- The only knob on a laboratory shaker: turning it sets speed and time, pushing it starts and stops the run. Users wear gloves.
- Datum: panel face z = 0, on the shaft's axis.
- Shaft: 6 mm diameter with a flat, 4.5 mm across. The flat runs from z = 4.5 to the tip at z = 11.5. The shaft moves in by 0.5 mm when pushed.
- A fixed bush of 7 mm diameter surrounds the shaft up to z = 1.5. The panel's foils are 0.4 mm thick.
- A 17 mm key lies 29.7 mm from the axis and must stay free, so keep within 40 mm diameter.
- Loads: 11 N mm at each click, 5 N to push.
- It must go on without tools or screws and have no play.
- It is wiped with water or 70% ethanol.
- Volume: 2,000 a year.

Gloved fingers need a large grip, so the knob is 31 mm across at the top and 12 mm high. A click of 11 N mm then takes 11 / 15.5 = 0.7 N at the rim, and 5 mm still separates the knob from the key.

It is injection moulded in ABS as a cup with 2 mm walls and roof. Outside and inside taper by about 1.5° so that it leaves the mould. The boss round the shaft has a wall of only 1.2 mm, which avoids a sink mark on the visible face.

The D-shaped socket is 0.1 mm clear of the shaft all round. Five small ribs reach 0.1 mm into the shaft's space and are crushed when the knob is pushed on. They take up the play without asking for a precise bore.

The socket is 6 mm deep and ends at the roof. The shaft's tip bears there, so a push goes straight into the switch. The rim sits 1.5 mm off the panel and clears the foils by 0.6 mm when pushed.

The part in CadQuery (millimetres):

```python
"""Knob. Its rim is z = 0, 1.5 mm above the panel face."""

import math

import cadquery as cq

KNOB_D = 31
KNOB_H = 12
KNOB_WALL = 2

roof = KNOB_H - KNOB_WALL


def socket(z):  # for a 6 mm D shaft, 4.5 across its flat
    x = math.sqrt(3.1**2 - 1.6**2)
    return (
        cq.Workplane("XY", origin=(0, 0, z))
        .moveTo(-x, 1.6)
        .threePointArc((0, -3.1), (x, 1.6))
        .close()
    )


knob = cq.Workplane(obj=cq.Solid.makeCone(KNOB_D / 2 + 0.3, KNOB_D / 2, KNOB_H))
knob = knob.edges(">Z").fillet(0.8)
knob = knob.cut(
    cq.Workplane(
        obj=cq.Solid.makeCone(KNOB_D / 2 + 0.3 - KNOB_WALL, KNOB_D / 2 - KNOB_WALL, KNOB_H - KNOB_WALL)
    )
)

# boss, narrowing by 1 degree towards its free end
boss = cq.Solid.makeLoft(
    [
        socket(roof - 6).offset2D(0.6 * KNOB_WALL - 6 * math.tan(math.radians(1))).val(),
        socket(roof).offset2D(0.6 * KNOB_WALL).val(),
    ],
    True,
)
knob = knob.union(cq.Workplane(obj=boss))
knob = knob.edges(
    cq.selectors.BoxSelector((-KNOB_D, -KNOB_D, roof - 0.1), (KNOB_D, KNOB_D, roof + 0.1))
).fillet(0.6)

ribs = (  # crush ribs, 0.2 tight across
    cq.Workplane("XY", origin=(0, 0, roof))
    .polarArray(3.5, 200, 140, 3)
    .circle(0.6)
    .pushPoints([(-1.2, 2), (1.2, 2)])
    .circle(0.6)
    .extrude(-6)
)
knob = knob.cut(socket(roof).extrude(-6).cut(ribs))

result = knob
```
